A welding power source stands above its water cooler in one sheet-metal case. This part carries the power stage and ties the case's sides together.

Datum: the case's front face, its middle plane, and the surface under the power stage.

- Side panels: inner faces 293.6 mm apart. Tapping screws of 4.2 mm come through them 14 mm below the datum, at 100, 340 and 600 mm from the front.
- Power stage: 32 kg, with M5 threads in its base at ±100 mm, 120 and 540 mm from the front.
- Front panels reach back to 48 mm, and the rear panel's flanges begin at 652 mm.
- Cables pass 587 mm from the front, in the middle and 70 mm to one side, each in a grommet for a 35 mm hole in 1.5 mm sheet.
- The cooler ends 63.5 mm below the datum.
- 60 a year.

The side screws come in below the supporting surface, so the shelf needs a flange down each side. That makes it a channel of 1.5 mm DC01, laser-cut and bent twice; the grommets ask for the same thickness.

It is 293.6 mm wide outside, to fit between the panels, and its flanges are 28 mm high, which puts the six 3.3 mm pilot holes at mid-height. It runs from 60 to 650 mm, clear of the front panels and of the rear flanges.

The power stage puts 157 N on each side, 47 mm in from the edge. Over the 590 mm length that bends the sheet to about 33 MPa. Each side screw carries some 52 N.

Four 5.5 mm holes take the M5 screws from below. The two 35 mm holes let supply, earth and water lines through near the back.

The model, in CadQuery:

```python
"""Source shelf. z = 0 lies 305 mm below the surface under the power stage; x = 0 is the case's middle plane, y = 0 its front face."""

import cadquery as cq

CLEAR = {5: 5.5}

SOURCE_W = 296
SOURCE_D = 680
CASE_SHEET = 1.2
SHELF_UP = 305
INNER = SOURCE_W / 2 - CASE_SHEET
CASE_SCREWS = {"shelf": [(100, 291), (340, 291), (600, 291)]}
MODULES = {"inverter": (SHELF_UP, 250, 470, 330)}  # stands on, width, length, height
MODULE_AT, SOURCE_WAY, WATER_WAY, GROMMET = 330, (0, SOURCE_D - 93), (70, SOURCE_D - 93), 35

START = 60
THICK = 1.5
BEND = 1.5
FLANGE = 28


def source_tray(name, group, start):
    z, width, length, _ = MODULES[name]
    depth = SOURCE_D - 30 - start
    base = cq.Workplane("XY", origin=(0, start, z - FLANGE))

    # Sheet bent down along both sides
    inside = (
        base.box(2 * (INNER - THICK), depth, FLANGE - THICK, centered=(True, False, False))
        .edges("|Y and >Z")
        .fillet(BEND)
    )
    tray = (
        base.box(2 * INNER, depth, FLANGE, centered=(True, False, False))
        .edges("|Y and >Z")
        .fillet(BEND + THICK)
        .cut(inside)
    )

    # Pilot holes for the case screws, through both flanges
    pilots = (
        cq.Workplane("YZ")
        .pushPoints(CASE_SCREWS[group])
        .circle(3.3 / 2)
        .extrude(INNER + 1, both=True)
    )

    # Module screws and the way for the cables
    return (
        tray.cut(pilots)
        .copyWorkplane(cq.Workplane("XY", origin=(0, 0, z)))
        .center(0, MODULE_AT)
        .rarray(width - 50, length - 50, 2, 2)
        .hole(CLEAR[5])
        .copyWorkplane(cq.Workplane("XY", origin=(0, 0, z)))
        .pushPoints([SOURCE_WAY])
        .hole(GROMMET)
    )


def make_source_shelf():
    return (
        source_tray("inverter", "shelf", START)
        .copyWorkplane(cq.Workplane("XY", origin=(0, 0, SHELF_UP)))
        .pushPoints([WATER_WAY])
        .hole(GROMMET)
    )


result = make_source_shelf()
```
